Please design the rod that joins a small air piston to a gripper jaw. Zero is the piston's outer face; the jaw is in the positive direction.

The piston is tapped M4 right through, 9 mm long, and open at its far end. The jaw's seat is 6.5 mm wide with its floor at +29.5, and an M3 screw comes through it and reaches 5.5 mm into the rod. A bronze bush with a 6 mm bore guides the rod. The bush holds two O-rings, 5.4 mm across inside as fitted, which are pushed over the rod's jaw end at assembly. A polyurethane washer of 5.3 mm bore must grip the rod next to the piston.

The rod pulls with 179 N and pushes with 198 N over a 12.7 mm stroke. The guided part comes out into oil mist. The bush must leave about 0.05 mm a side for the jaw's sway. Make 1,200 a year.

The forces are small: at the 3 mm thread relief, the weakest section, 179 N gives 25 MPa. Surface and corrosion matter more, so the rod is free-cutting stainless 303, turned and then centreless ground to 5.9 mm. That leaves 0.05 mm a side in the bush and stretches the washer enough to grip.

Spanner flats would cut the O-rings as they pass. The rod stays round from end to end, and a 2 mm hexagon socket in the stud's tip turns it instead, reached through the open piston.

The jaw end tapers at 20 degrees to 4.9 mm. That is under the seals' 5.4 mm, so they ride up without damage.

The M4 stud is 8.5 mm long, half a millimetre short of the piston's inner end. Its relief, 1.5 mm wide, lets the shoulder seat squarely. The shoulder and the jaw's seat floor set the length of 29.5 mm.

The model, in OpenSCAD:

```openscad
// Piston rod. The shoulder that bears on the piston lies on z = 0.

$fn = 96;
eps = 0.01;

BODY_L = 54;
PLATE_T = 5;
JAW_GAP = 1.5;  // jaw to end plate, closed
HOLE_LEAD_IN = 0.2;  // mouths of the tapped hole and the hexagon socket
RAMP_ANGLE = 20;  // the jaw end is a ramp for the seals: its angle to the axis,
RAMP_H = 0.5;  // and its height
RAMP_SLOPE = tan(RAMP_ANGLE);
BODY_END = BODY_L / 2;
JAW_AT = BODY_END + PLATE_T + JAW_GAP;  // inner face of a closed jaw
PITCH = [[2.5, 0.45], [3, 0.5], [4, 0.7], [5, 0.8]];
TAP_CLEAR = 2;  // pitches of drilled hole under a thread
SOCKET_PILOT = 0.1;  // a hexagon socket's hole: over its flats,
SOCKET_CLEAR = 1;  // and under it
DRILL_POINT = 118;
PISTON_L = 9;
ROD_NOMINAL = 6;
ROD_PLAY = 0.1;  // in its bush: more than a loaded jaw sways
ROD_D = ROD_NOMINAL - ROD_PLAY;
STUD = 4;  // the rod's thread in the piston: 0.5 N m, with sealant
STUD_L = 8.5;
STUD_RELIEF_D = 3;
STUD_RELIEF_W = 1.5;
STUD_SOCKET = [2, 2];  // hexagon in the stud's tip, across and deep: a key turns the rod into the piston
ROD_SCREW = 3;
ROD_THREAD_L = 7;
SEAT_DEPTH = 5;  // the rod's seat in the jaw
SEAT_AT = JAW_AT + SEAT_DEPTH;
ROD_L = SEAT_AT - PISTON_L;

function pitch(d) = lookup(d, PITCH);
function tap_drill(d) = d - pitch(d);
function point_length(d) = d / 2 / tan(DRILL_POINT / 2);

// A flat-bottomed hole down from the origin.
module bored(d, depth) {
    translate([0, 0, -depth])
        cylinder(h = depth + eps, d = d);
}

// The conical mouth of a hole.
module lead_in(d) {
    translate([0, 0, -HOLE_LEAD_IN])
        cylinder(h = HOLE_LEAD_IN + eps, r1 = d / 2, r2 = d / 2 + HOLE_LEAD_IN + eps);
}

// A blind hole that ends in the drill's point.
module drilled(d, depth) {
    bored(d, depth);
    translate([0, 0, -depth - point_length(d)])
        cylinder(h = point_length(d), r1 = 0, r2 = d / 2);
}

module tapped(d, length) {
    drilled(tap_drill(d), length + TAP_CLEAR * pitch(d));
    bored(d, length);
    lead_in(d);
}

// A hexagon socket, with room for its chips.
module broached(across, depth) {
    drilled(across + SOCKET_PILOT, depth + SOCKET_CLEAR);
    lead_in(across + SOCKET_PILOT);
    translate([0, 0, -depth])
        cylinder(h = depth + eps, r = across / 2 / cos(30), $fn = 6);
}

module rod_blank() {
    stud_chamfer = (STUD - STUD_RELIEF_D) / 2;
    rotate_extrude()
        polygon([
            [0, -STUD_L],
            [STUD / 2 - stud_chamfer, -STUD_L],
            [STUD / 2, -STUD_L + stud_chamfer],
            [STUD / 2, -STUD_RELIEF_W],
            [STUD_RELIEF_D / 2, -STUD_RELIEF_W],
            [STUD_RELIEF_D / 2, 0],
            [ROD_D / 2, 0],
            [ROD_D / 2, ROD_L - RAMP_H / RAMP_SLOPE],
            [ROD_D / 2 - RAMP_H, ROD_L],
            [0, ROD_L]
        ]);
}

module rod() {
    difference() {
        rod_blank();
        translate([0, 0, ROD_L])
            tapped(ROD_SCREW, ROD_THREAD_L);
        translate([0, 0, -STUD_L])
            rotate([180, 0, 0])
                broached(STUD_SOCKET[0], STUD_SOCKET[1]);
    }
}

rod();
```
